- The white end piece of a robot's left palm. It continues the black palm to the knuckles and steadies four finger drives there.
- Datum: the palm's flat end face, on the hand's middle line, in the mid-plane of the drives. The palm is about 85 mm wide here and ends 15 mm in front of that plane.
- Drives: cases 15 mm wide and 14 mm deep, laid in from the back. Knuckle axes, index to little: 29.5, 10, -10, -29.5 mm toward the thumb; 21, 23, 21, 18 mm beyond the face. The fingers splay by 5, 1, -3, -7°, positive toward the thumb.
- A cover closes the back, 7.24 mm behind the plane.
- Fingers, 16 mm deep, bend 85° toward the palm's front.
- Load: 7.5 N sideways on each finger, 40 mm past its knuckle. Each drive is also pegged 31 mm behind its knuckle.
- 20 a year.

The white colour beside a black palm is a reason for a separate piece: it is painted alone and then glued to the palm's end face. It is sintered from PA12.

The shape is a comb. Four slots, 15.24 mm wide and open to the back, let the drives drop in with 0.12 mm of play on each side. The floor in front of them is up to 8 mm thick, and thins to about 5 mm at the outer corners.

The bar is only 9 mm long. The little finger's axis is nearest, 9 mm from the bar's end, and its bent bone comes up to 8 mm from the axis, which leaves about 1 mm.

The webs between the slots are about 3 mm thick, which is what the finger spacing leaves. A side load levers about the peg: 7.5 × 71 / 15 = 36 N on a web. At its root that gives 36 × 7 / 13.5 = 19 N/mm², which PA12 carries.

CAD program (CadQuery, mm):

```python
"""Knuckle bar left.

The palm's end face is z = -93: the origin lies 93 mm from it toward the wrist, on the hand's middle line and in the mid-plane of the drives.
x points to the thumb's side, y to the back of the hand and z to the wrist.
"""

import math
import cadquery as cq

FAR = 400  # past any piece
PALM_ROWS = ((-102, 43, -14, 16, 4.5), (-75, 42, -18, 21, 4.2), (-48, 39, -21, 22, 3.6), (-25, 32, -22, 22, 3))  # z, half width, y0, y1, fullness
FINGER_HALF = 7.5
KNUCKLE = 7
SOCKET_PLAY = 0.12
DRIVE_LENGTH = 40
FINGERS = {"index": (29.5, -114, 5), "middle": (10, -116, 1), "ring": (-10, -114, -3), "little": (-29.5, -111, -7)}  # x toward the thumb, z, splay
BACK_PLATE_Y = KNUCKLE + 2 * SOCKET_PLAY
KNUCKLE_BAR = -93


def section(z, half, y0, y1, fullness):
    edges = []
    for deep in (y1, y0):
        turns = [k * math.pi / 400 for k in range(401)]
        fine = [cq.Vector(half * math.copysign(abs(math.cos(t)) ** (2 / fullness), math.cos(t)),
                          deep * abs(math.sin(t)) ** (2 / fullness) if 0 < k < 400 else 0, z) for k, t in enumerate(turns)]
        run = [0]
        for a, b in zip(fine, fine[1:]):
            run.append(run[-1] + (b - a).Length)
        points = [fine[0]]
        for k in range(1, 12):
            s = run[-1] * k / 12
            i = sum(r <= s for r in run) - 1
            points.append(fine[i] + (fine[i + 1] - fine[i]) * ((s - run[i]) / (run[i + 1] - run[i])))
        points.append(fine[-1])
        ways = [cq.Vector(0, math.copysign(run[-1] / 12, way * deep), 0) for way in (1, -1)]
        edges.append(cq.Edge.makeSpline(points, tangents=ways, parameters=list(range(13)), scale=False))
    return cq.Wire.assembleEdges(edges)


def even_rows(rows, count=16):
    """Rows at even steps, on curves that pass through the given ones and never overshoot them."""
    steps = [math.hypot(b[0] - a[0], max(abs(v - u) for u, v in zip(a[1:4], b[1:4]))) for a, b in zip(rows, rows[1:])]
    rates = [[(v - u) / h for u, v in zip(a, b)] for a, b, h in zip(rows, rows[1:], steps)]
    slopes = [rates[0], *([2 * p * q / (p + q) if p * q > 0 else 0 for p, q in zip(a, b)] for a, b in zip(rates, rates[1:])), rates[-1]]
    out = []
    for i in range(count):
        s, k = i * sum(steps) / (count - 1), 0
        while k < len(steps) - 1 and s > steps[k]:
            s, k = s - steps[k], k + 1
        t, h = s / steps[k], steps[k]
        out.append([(1 + 2 * t) * (1 - t) ** 2 * a + t * (1 - t) ** 2 * h * p + t * t * (3 - 2 * t) * b + t * t * (t - 1) * h * q
                    for a, b, p, q in zip(rows[k], rows[k + 1], slopes[k], slopes[k + 1])])
    return out


palm = cq.Solid.makeLoft([section(*row) for row in even_rows(PALM_ROWS)])

# The palm's end, below the back plate
bar = cq.Workplane(obj=palm).intersect(
    cq.Workplane("XY")
    .box(FAR, FAR, FAR, centered=(True, False, False))
    .translate((0, BACK_PLATE_Y - FAR, KNUCKLE_BAR - FAR))
)

# Rooms for the finger drives, open to the back of the hand
drive_room = cq.Workplane("XY", origin=(0, -KNUCKLE, 0)).box(
    2 * (FINGER_HALF + SOCKET_PLAY), 3 * KNUCKLE, 2 * DRIVE_LENGTH, centered=(True, False, True)
)
for x, z, splay in FINGERS.values():
    bar = bar.cut(drive_room.rotate((0, 0, 0), (0, 1, 0), -splay).translate((x, 0, z)))

result = bar
```
